The lift of our wafer-handling robot hangs on a ball screw inside a U-shaped column. This part holds the screw's upper end.

Measure from the screw's axis and from the shoulder where its 12 mm thickness steps down to an 8 mm journal. Two 608 bearings, 22 mm across and 7 mm wide each, sit on the journal from 0 to +14 mm. The screw hangs in them by a lock nut, which reaches from there to +20.5 mm.
- The column's web is 56 mm behind the axis, and its legs' inner faces are 64 mm to either side.
- A cover strip 100 mm wide closes the front, 22 mm ahead of the axis, and needs a hold here.
- The lift's slide rises to −8 mm. The motor's coupling begins at +23.5 mm.
- A 10 mm bundle of motor cables runs up the middle of the web.

The drive can load the screw with 520 N along its axis, at up to 40 turns a second. The air is that of a cleanroom, 20 to 24 °C. Make 40 a year.

The screw's thrust has to reach the column, so the block fills the column's section: 78 × 128 mm and 19.7 mm thick. Two M5 threads in each side take screws through the legs, and two M4 threads in front take the cover strip.

It is milled from 6061. The bearing seat is 21.985 mm wide, 0.015 mm under the rings, so they sit tight. It is 13.7 mm deep and ends on a ledge 6 mm thick, with a 17 mm hole that the 12 mm screw passes freely.

The hanging load rests on that ledge. 520 N over π × 22 × 6 mm is 1.3 MPa in shear. Against an upward push, two M3 threads beside the seat take a plate over the rings. In a seat 14 mm deep the plate might not touch them: each ring may be up to 0.12 mm narrower than 7 mm, which would leave up to 0.24 mm open. So the block's top lies 0.3 mm lower, at +13.7 mm. The rings stand 0.06 to 0.3 mm proud, and the plate keeps them down.

The underside lies at −6 mm, which leaves 2 mm over the raised slide. A notch 20 mm wide and 18 mm deep in the back lets the cable bundle through.

The part in CadQuery (millimetres):

```python
"""Bearing block. The lift screw hangs in its pair of bearings.

The brief's datum, the screw's axis at its shoulder, lies at x = -560, y = 0, z = 1338. +x is the front, and +z is up.
"""

import cadquery as cq

SHEET = 1.5
COLUMN_X = (-626, -536)
COLUMN_WIDE = 140
COLUMN_WEB = 10
COLUMN_LEG = 6
COLUMN_IN_X, COLUMN_IN = (COLUMN_X[0] + COLUMN_WEB, COLUMN_X[1] - 2), COLUMN_WIDE / 2 - COLUMN_LEG
BEARING_BLOCK_Z = (1332, 1352)  # up to the top of two rings of full width
RINGS_PROUD = 0.3  # the block ends so far under that top: the plate then meets narrow rings too
LIFT_SCREW_AT = -560


def mid(span):
    return (span[0] + span[1]) / 2


def size(span):
    return span[1] - span[0]


def about(middle, length):
    return middle - length / 2, middle + length / 2


def grid(us, vs):
    return [(u, v) for u in us for v in vs]


PITCH = {3: 0.5, 4: 0.7, 5: 0.8}


def tap_blind(face, spots, d, length, grip, past=2, drill=3):
    """Blind tapped holes: the thread runs so many pitches past the screw, and the drill so many more."""
    depth = length - grip + past * PITCH[d]
    holes = face.pushPoints(spots)
    thread = holes.circle(d / 2).extrude(-depth)
    core = holes.circle(round(d - PITCH[d], 1) / 2).extrude(-(depth + drill * PITCH[d]))
    return thread.union(core)


BEARINGS = {"608": (8, 22, 7)}
SEATS = {number: outside - 0.015 for number, (_, outside, _) in BEARINGS.items()}  # N7
BEARING_PAIR_Z = (BEARING_BLOCK_Z[1] - 2 * BEARINGS["608"][2], BEARING_BLOCK_Z[1])

COLUMN_SIDE_SCREWS = tap_blind(
    cq.Workplane("XZ", origin=(0, -COLUMN_IN, 0)), grid((-602, -552), [mid(BEARING_BLOCK_Z)]), 5, 16, COLUMN_LEG
)
COLUMN_STRIP_SCREWS = tap_blind(
    cq.Workplane("YZ", origin=(COLUMN_IN_X[1], 0, 0)), grid(about(0, 80), [mid(BEARING_BLOCK_Z)]), 4, 8, SHEET
)
RETAINER_SCREWS = tap_blind(
    cq.Workplane("XY", origin=(0, 0, BEARING_BLOCK_Z[1])), grid([LIFT_SCREW_AT], about(0, 34)), 3, 8, 2
)


def column_bulkhead(level, sides, notch=18):
    """The lift motor's cable passes the notch in its back."""
    cable = (
        cq.Workplane("XY", origin=(COLUMN_IN_X[0], 0, level[0]))
        .rect(2 * notch, 20)
        .extrude(size(level))
        .edges("|Z")
        .fillet(7.5)
    )
    return (
        cq.Workplane("XY", origin=(mid(COLUMN_IN_X), 0, level[0]))
        .rect(size(COLUMN_IN_X), 2 * COLUMN_IN)
        .extrude(size(level))
        .edges("|Z")
        .fillet(2)
        .cut(cable)
        .cut(sides)
        .cut(sides.mirror("XZ"))
    )


bearing_bore = (
    cq.Workplane("XY", origin=(LIFT_SCREW_AT, 0, BEARING_BLOCK_Z[0]))
    .circle(17 / 2)
    .extrude(size(BEARING_BLOCK_Z))
)
bearing_seat = (
    cq.Workplane("XY", origin=(LIFT_SCREW_AT, 0, BEARING_PAIR_Z[0]))
    .circle(SEATS["608"] / 2)
    .extrude(size(BEARING_PAIR_Z))
)

result = (
    column_bulkhead((BEARING_BLOCK_Z[0], BEARING_BLOCK_Z[1] - RINGS_PROUD), COLUMN_SIDE_SCREWS)
    .cut(bearing_bore)
    .cut(bearing_seat)
    .cut(COLUMN_STRIP_SCREWS)
    .cut(RETAINER_SCREWS)
)
```
